- Stops the case of a hollow-shaft encoder from turning, yet lets it follow the shaft's small runout and end play without loading its bearings.
- Encoder: flat boss 46 mm across, three M3 threads on a 37 mm circle at 90°, 210° and 330°; its shaft is 20 mm across.
- Fixed plate: 98 mm across, two M3 threads on an 87 mm circle at 0° and 180°. Inside 76 mm it is recessed by 3.5 mm.
- Boss and plate rim face each other about 0.5 mm apart, concentric.
- The shaft turns at up to 2,400 rpm and reverses often. Any twist of the case shows up as position error.
- Dry and closed in. 250 a year.

Stiff round the axis but soft in every other direction: a flat spring with long arms comes close to this in one piece. It is laser cut from 0.5 mm strip of 301 spring steel, stays flat and just fills the gap between boss and plate.

A ring, 48 mm outside and 24 mm inside, covers the boss and clears the shaft. From it two arms, each 4 mm wide, run a quarter turn at radius 32.5 mm to ears on the plate's rim. Turning loads them mostly along their length, and end play bends them. So does runout, except along the line from one end of an arm to the other, which lies the same way for both arms. There it pulls one arm and pushes the other, and the spring is some ten times stiffer. The force from runout is estimated at 60 N at most, still to be tested.

The arms swing free over the 76 mm recess, as they reach only 69 mm across. The recess also takes the heads of the three screws into the encoder. All five holes are 3.4 mm.

The part in CadQuery (millimetres):

```python
"""Tether."""

import math
import cadquery as cq

CLEAR = {3: 3.4, 4: 4.5, 10: 11}  # clearance holes
MOUNT_SCREW_PCD = 87
TETHER_T, TETHER_OD, TETHER_ID, TETHER_PCD = 0.5, 48, 24, 37
TETHER_ARM_R, TETHER_ARM_W, TETHER_SWEEP, TETHER_EAR = 32.5, 4, 90, 10


def polar(r, angle):
    return r * math.cos(math.radians(angle)), r * math.sin(math.radians(angle))


def spaced(pcd, count, start=0):
    return [polar(pcd / 2, start + 360 * k / count) for k in range(count)]


TETHER_EARS = spaced(MOUNT_SCREW_PCD, 2)
TETHER_SCREWS = spaced(TETHER_PCD, 3, 90)


def tether_arm():
    """A curved arm from the ear on +x, with the spoke that joins it to the ring."""
    half = TETHER_ARM_W / 2
    inner, outer = TETHER_ARM_R - half, TETHER_ARM_R + half
    return (
        cq.Workplane("XY")
        .moveTo(outer, 0)
        .threePointArc(polar(outer, TETHER_SWEEP / 2), (0, outer))
        .tangentArcPoint((-half, TETHER_ARM_R), relative=False)
        .lineTo(-half, 0)
        .lineTo(half, 0)
        .lineTo(half, math.sqrt(inner**2 - half**2))
        .threePointArc(polar(inner, TETHER_SWEEP / 2), (inner, 0))
        .close()
        .extrude(TETHER_T)
    )


def make_tether():
    """A ring on the encoder with two curved arms: stiff about the axis, soft along it, and soft across it in one direction only."""
    arm = tether_arm()
    ears = (
        cq.Workplane("XY")
        .pushPoints(spaced(TETHER_ARM_R + MOUNT_SCREW_PCD / 2 + 2, 2))
        .slot2D(MOUNT_SCREW_PCD / 2 - TETHER_ARM_R - 2 + TETHER_EAR, TETHER_EAR)
        .extrude(TETHER_T)
    )
    return (
        cq.Workplane("XY")
        .circle(TETHER_OD / 2)
        .extrude(TETHER_T)
        .union(arm)
        .union(arm.rotate((0, 0, 0), (0, 0, 1), 180))
        .union(ears)
        .pushPoints([(0, 0)])
        .circle(TETHER_ID / 2)
        .cutThruAll()
        .pushPoints(TETHER_SCREWS + TETHER_EARS)
        .circle(CLEAR[3] / 2)
        .cutThruAll()
    )


result = make_tether()
```
